Three of these gears share the load in the last stage of a small track drive.

- They run between a 12-tooth sun and a fixed 48-tooth ring, both acetal, module 0.6, 20° pressure angle. The ring's tooth roots lie at 15.1 mm radius.
- Each turns on a 4.2 mm acetal pin, 9 mm from the sun's axis.
- Along the pin, a shoulder 6.2 mm across is at 0 and an end wall at 7.2 mm. Round the shoulder, the face of the pins' carrier lies 0.5 mm further back.
- The output torque of the three together is 0.48 N m rated and 1.4 N m peak, in both directions. The gear turns on its pin at about 133 rpm.
- Greased for life, shut off from water.
- 360,000 a year.

Sun and ring fix the tooth count at (48 − 12) / 2 = 18. What remains is the material, the width and the tooth tips.

Its partners are all acetal, so I choose PA6, because unlike plastics wear less on each other. At this number it is moulded, with a pin gate on the face toward the shoulder so that the teeth stay clean. The gate lies 3.9 mm from the gear's axis, outside the shoulder, where its mark has 0.5 mm of room and doesn't rub.

The gear is 6.95 mm wide and leaves 0.25 mm of float in the 7.2 mm space. At peak each pin carries 52 N, half at each mesh. 26 / (6.95 × 0.6 × 0.31) gives 20 MPa at the tooth root.

The tips are cut to 0.85 of the module, which keeps them nearly 0.2 mm off the ring's roots. The 4.45 mm bore has 0.25 mm of clearance on the pin. When the nylon takes up moisture, the bore widens with the rest of the gear; in ordinary air that is about 0.7 %, or 0.04 mm at the tips, which the gap to the ring's roots allows. One end has a lead-in for the pin.

The part in FreeCAD (millimetres):

```python
"""Planet. Its axis is z; the pin's shoulder, 0 in the brief, is at z = 5.8 and the end wall at z = 13."""

import math
import FreeCAD as App
import Part
from FreeCAD import Vector


def polar(r, degrees):
    return Vector(r * math.cos(math.radians(degrees)), r * math.sin(math.radians(degrees)), 0)


GEAR_M = 0.6
PLANET = 18
PLANET_Z = 5.9
CASE_IN = 13
PLANET_PIN = 4.2


def lead_in(shape, d, z, inward, size=0.4):
    """Chamfers the mouth, at z, of a hole that runs inward (+1 or -1) from there."""
    return shape.cut(Part.makeCone(d / 2 + size, d / 2 - 0.1, size + 0.1, Vector(0, 0, z), Vector(0, 0, inward)))


def gear(m, teeth, tip=1.0, root=1.25, backlash=0.08, angle=0):
    """Involute teeth of 20 degrees; the first points along the angle."""
    pitch, pressure = m * teeth / 2, math.radians(20)
    base, top, foot = pitch * math.cos(pressure), pitch + tip * m, pitch - root * m
    involute = lambda a: math.tan(a) - a
    half = lambda r: math.degrees((math.pi * m / 2 - backlash) / (2 * pitch) + involute(pressure) - involute(math.acos(min(base / r, 1))))
    start = max(base, foot)
    flank = [start, (start + top) / 2, top]
    edges = []
    for k in range(teeth):
        mid = angle + 360 * k / teeth
        rising = [polar(r, mid - half(r)) for r in flank]
        falling = [polar(r, mid + half(r)) for r in reversed(flank)]
        if foot < base:
            edges.append(Part.LineSegment(polar(foot, mid - half(base)), rising[0]).toShape())
        edges.append(Part.Arc(*rising).toShape())
        edges.append(Part.LineSegment(rising[-1], falling[0]).toShape())
        edges.append(Part.Arc(*falling).toShape())
        if foot < base:
            edges.append(Part.LineSegment(falling[-1], polar(foot, mid + half(base))).toShape())
        edges.append(Part.LineSegment(polar(foot, mid + half(start)), polar(foot, mid + 360 / teeth - half(start))).toShape())
    return Part.Face(Part.Wire(edges))


profile = gear(GEAR_M, PLANET, tip=0.85, angle=180 / PLANET)
profile.translate(Vector(0, 0, PLANET_Z))
planet = profile.extrude(Vector(0, 0, CASE_IN - 0.15 - PLANET_Z))
planet = planet.cut(Part.makeCylinder((PLANET_PIN + 0.25) / 2, CASE_IN - PLANET_Z, Vector(0, 0, PLANET_Z)))
planet = lead_in(planet, PLANET_PIN + 0.25, PLANET_Z, 1, 0.3)

result = planet
Part.show(result)
```
